Wheel that carries a cam indexer's rollers, 600 a year. Heights from the base, radii from its vertical axis. Eight bought rollers, 22 across, point outward at height 60, 45° apart, two straddling the cam side at ±22.5°. Their studs, 10 across and 14 long, seat at radius 38 and are notched for M4x12 set screws at 45° from above. The cam's waist reaches radius 40. Bearings: a cup 68 across below, back face at height 47; a cone 65x17 above, from 97. A fixed tube 45 across stands inside. The retainer's bore is 90.5 from 92 to 97. On top, at 120, sits a flange with a 65 socket, eight M5 on 55 and a 5 mm dowel. Oil stands at 60 and must reach the lower bearing; the upper keeps its grease. Loads: 80 N m; 5,250 N at the upper bearing.

Roller position decides the dial's accuracy, so the bearing seats are ground first and the stud holes reamed from them. The wheel is turned from tempered 42CrMo4 hollow bar.

The hub is 78 mm across, 1 mm clear of the cam's waist, with flat seats cut to radius 38 for the rollers. Stud holes are 9.98 mm, a 0.02 mm press. A vee groove at height 76 gives the 45° set screw holes a square face to start on.

The 46 mm bore clears the fixed tube by 0.5 mm. Air trapped in the hub would keep oil out of the lower bearing, so two 4 mm holes at height 85 vent it. A collar 89.5 mm across runs just inside the retainer's bore and keeps the grease in the upper bearing. Above that bearing the neck continues at 64.985 mm as the spigot for the flange.

The part in CadQuery (millimetres):

```python
"""Turret."""

from math import cos, radians, sin, sqrt
import cadquery as cq

AXIS_Z = 60
STOPS = 8
STEP = 360 / STOPS
TAP_DRILL = {4: 3.3, 5: 4.2, 6: 5, 8: 6.8}
RUN_OUT = 2  # drilled depth beyond a thread
PUSH_FIT = 0.015  # g5 seats, for what is slid on by hand
LOWER_BEARING, UPPER_BEARING = (45, 68, 15), (65, 90, 17)  # ISO 355 32909, 32913
NECK_D = 65.02
LOWER_SEAT_D = 67.97
CAGE_ROOM, CUP_SHOULDER = 3, 3
ROLLER_D = 22
ROLLER_W = 12
STUD_D = 10
FLAT_R = 38
STUD_HOLE, FLAT_D = STUD_D - 0.02, ROLLER_D + 1
NOTCH = (4.5, 0, -10.5)
HUB_D, HUB_Z, HUB_BORE, NECK_SHOULDER_D, NECK_TOP, NECK_PCD = 78, 33, 46, 73, 120, 55
LOWER_Z, UPPER_Z = 32, 97
LOWER_TOP, UPPER_TOP = LOWER_Z + LOWER_BEARING[2], UPPER_Z + UPPER_BEARING[2]
VEE_Z, VEE_DEPTH = 76, 3.5  # groove from which the set screws go in
VENT_D, VENT_Z = 4, 85  # lets the air out of the hub, so that oil rises through the lower bearing
DAM_D, DAM_Z, DAM_TOP = 89.5, 91, UPPER_Z - CAGE_ROOM  # collar in the retainer's skirt, which keeps the grease in the upper bearing
BEVEL = 1
SOCKET_D = 65
DOWEL = (5, 16)
DOWEL_DRILL = 4.8
NECK_SPIGOT_D, DOWEL_SEAT = SOCKET_D - PUSH_FIT, (DOWEL[0] - 0.02, DOWEL[1] / 2)
THREAD = {4: 10, 5: 11, 6: 10}  # tapped depth for the unit's own screws


def circle_of(d, count, start=0):
    """Evenly spaced (x, y) on a pitch circle."""
    angles = [radians(start + 360 * k / count) for k in range(count)]
    return [(d / 2 * cos(a), d / 2 * sin(a)) for a in angles]


FLANGE_SCREWS, DOWEL_HOLES = circle_of(NECK_PCD, STOPS), circle_of(NECK_PCD, 1, STEP / 2)
STATIONS = [cq.Plane((x, y, AXIS_Z), (0, 0, 1), (x, y, 0)) for x, y in circle_of(2 * FLAT_R, STOPS, -90 - STEP / 2)]
SET_SCREW_DEPTH = (VEE_Z - VEE_DEPTH - AXIS_Z - NOTCH[0] + HUB_D / 2 - FLAT_R - NOTCH[2]) / sqrt(2)
VENTS = [cq.Plane((x, y, VENT_Z), (0, 0, 1), (x, y, 0)) for x, y in circle_of(HUB_D, 2)]
LOWER_RELIEF = LOWER_BEARING[1] - 2 * CUP_SHOULDER
VEE = [(HUB_D, VEE_Z - VEE_DEPTH), (HUB_D - 2 * VEE_DEPTH, VEE_Z), (HUB_D, VEE_Z + VEE_DEPTH)]
TURRET_OUTSIDE = [
    (HUB_D, HUB_Z, BEVEL), *VEE, (HUB_D, DAM_Z), (DAM_D, DAM_Z, 0.3), (DAM_D, DAM_TOP, 0.3), (NECK_SHOULDER_D, DAM_TOP), (NECK_SHOULDER_D, UPPER_Z),
    (NECK_D, UPPER_Z), (NECK_D, UPPER_TOP), (NECK_SPIGOT_D, UPPER_TOP), (NECK_SPIGOT_D, NECK_TOP, 0.5)]
TURRET_INSIDE = [
    (LOWER_SEAT_D, HUB_Z, 0.5), (LOWER_SEAT_D, LOWER_TOP), (LOWER_RELIEF, LOWER_TOP),
    (LOWER_RELIEF, LOWER_TOP + CAGE_ROOM), (HUB_BORE, LOWER_TOP + CAGE_ROOM, BEVEL), (HUB_BORE, NECK_TOP)]


def outline(outside, inside):
    """The closed half section (radius, z) of a turned piece, with its chamfers cut."""
    rows = [*outside, *reversed(inside)]
    points = [cq.Vector(row[0] / 2, row[1], 0) for row in rows]
    path = []
    for k, (row, point) in enumerate(zip(rows, points)):
        neighbours = points[k - 1], points[(k + 1) % len(points)]
        path += [point + (p - point).normalized() * row[2] for p in neighbours] if len(row) > 2 else [point]
    return [(p.x, p.y) for p in path]


turret = (
    cq.Workplane("XZ")
    .polyline(outline(TURRET_OUTSIDE, TURRET_INSIDE))
    .close()
    .revolve(360, (0, 0, 0), (0, 1, 0))
)

for station in STATIONS:
    flat = cq.Workplane(station).circle(FLAT_D / 2).extrude(ROLLER_W)
    stud_hole = cq.Workplane(station).circle(STUD_HOLE / 2).extrude(-FLAT_R / 2)
    set_screw = (
        cq.Workplane(station)
        .transformed(rotate=(0, 45, 0), offset=NOTCH)
        .transformed(offset=(0, 0, SET_SCREW_DEPTH))
        .circle(4 / 2)
        .extrude(-(SET_SCREW_DEPTH + RUN_OUT))
    )
    turret = turret.cut(flat).cut(stud_hole).cut(set_screw)

for vent in VENTS:
    turret = turret.cut(cq.Workplane(vent).circle(VENT_D / 2).extrude(-FLAT_R / 2))

neck_face = cq.Workplane("XY", origin=(0, 0, NECK_TOP))
for points, d, depth in [
    (FLANGE_SCREWS, 5, THREAD[5]),
    (FLANGE_SCREWS, TAP_DRILL[5], THREAD[5] + RUN_OUT),
    (DOWEL_HOLES, *DOWEL_SEAT),
    (DOWEL_HOLES, DOWEL_DRILL, DOWEL_SEAT[1] + RUN_OUT),
]:
    turret = turret.cut(neck_face.pushPoints(points).circle(d / 2).extrude(-depth, combine=False))

result = turret
```
